In a small centrifuge the motor's nose comes up through the floor of the rotor chamber. A seal has to close the gap between them, so that a spill doesn't run into the motor. Heights are from the floor's underside, on the motor's axis.

- Chamber floor: steel, 1.5 mm thick, with a 44 mm hole. The chamber is 146 mm across with a 12 mm corner radius.
- Motor nose: doesn't turn, 18 mm in diameter, ends at 5.5 mm. The motor's body ends at -6 mm.
- The rotor turns above, its underside at 6.5 mm.
- The motor stands on rubber mounts and sways, while the chamber is fixed. The seal must follow without holding the motor.
- 30 ml of liquid in the chamber must stay there.
- The seal is fitted to the chamber first. Both are then lowered over the nose, out of sight.
- It meets water, detergent, 70% ethanol and the motor's warmth.
- Quantity: 1,500 a year.

The seal has to grip two parts that move against each other, so it is a single soft moulding: a grommet outside, a cuff inside and a thin cone between. Silicone stands the ethanol and the warmth. It is also soft enough to pull out of the mould's outer ring, whose rib forms the groove, and out of the core round the cuff's flared mouth.

The 30 ml, with the seal's own 4 ml, stand about 2.5 mm deep on the floor. The cuff's top is 3.5 mm above the floor, and still 1.5 mm below the rotor.

The groove is 1 mm wide for a 1.5 mm floor, and its root is 44.5 mm across in a 44 mm hole, so it is squeezed on every side. Its lips reach 2 mm past the hole's edge.

The cuff's 17 mm bore stretches 6% on the 18 mm nose. The play in the housing's screws and joints can put the chamber about 1 mm off, and the play in the motor's own screws adds up to 0.75 mm. A mouth of 18.6 mm would lead in only 0.3 mm a side, and the cuff could catch on the nose's end. So its lower end flares to 22 mm, which leads in 2 mm a side as the chamber comes down. The flare ends 1.5 mm below the floor's underside, 4.5 mm above the motor's body. The cuff's bore is wetted with ethanol, so that it slides. As soon as the chamber is down, and before the rotor is fitted, the cuff must be pressed down with the fingers from above, as the thin cone can't push it home, until the nose stands 0.5 mm above the cuff all round. The cone is about 0.9 mm thick, so that it flexes as the motor sways.

The part in FreeCAD (millimetres):

```python
"""Boot. A grommet in the bowl's floor, a thin cone, and a cuff on the motor's nose; drawn free, from the bowl's underside."""

import FreeCAD as App
import Part
from FreeCAD import Vector

BOWL_T = 1.5
BOWL_HOLE = 44
MOTOR_NOSE_D = 18
BOOT_H, BOOT_BORE, BOOT_LIP, BOOT_GRIP = 5, 17, 2, 0.25  # rises from the bowl's floor to the motor's nose


def turned(*profile):
    """A solid of revolution about z, from (radius, height) corners."""
    points = [Vector(r, 0, z) for r, z in profile]
    face = Part.Face(Part.makePolygon(points + points[:1]))
    return face.revolve(Vector(0, 0, 0), Vector(0, 0, 1), 360)


rim, cuff, top, under = BOWL_HOLE / 2, MOTOR_NOSE_D / 2, BOWL_T - BOOT_GRIP, BOOT_GRIP

result = turned((BOOT_BORE / 2, BOOT_H), (cuff + 1.2, BOOT_H), (rim, 3), (rim + BOOT_LIP, 2.2), (rim + BOOT_LIP, top), (rim + BOOT_GRIP, top),
                (rim + BOOT_GRIP, under), (rim + BOOT_LIP, under), (rim + BOOT_LIP, -0.7), (rim, -1.8), (rim - 1.5, -1.8), (rim - 1.5, 2.4),
                (cuff + 1.2, BOOT_H - 0.9), (cuff + 1.2, 1.5), (cuff + 2.9, -1.5), (cuff + 2, -1.5), (BOOT_BORE / 2, 1.5))  # the flared mouth leads in 2 mm a side
Part.show(result)
```
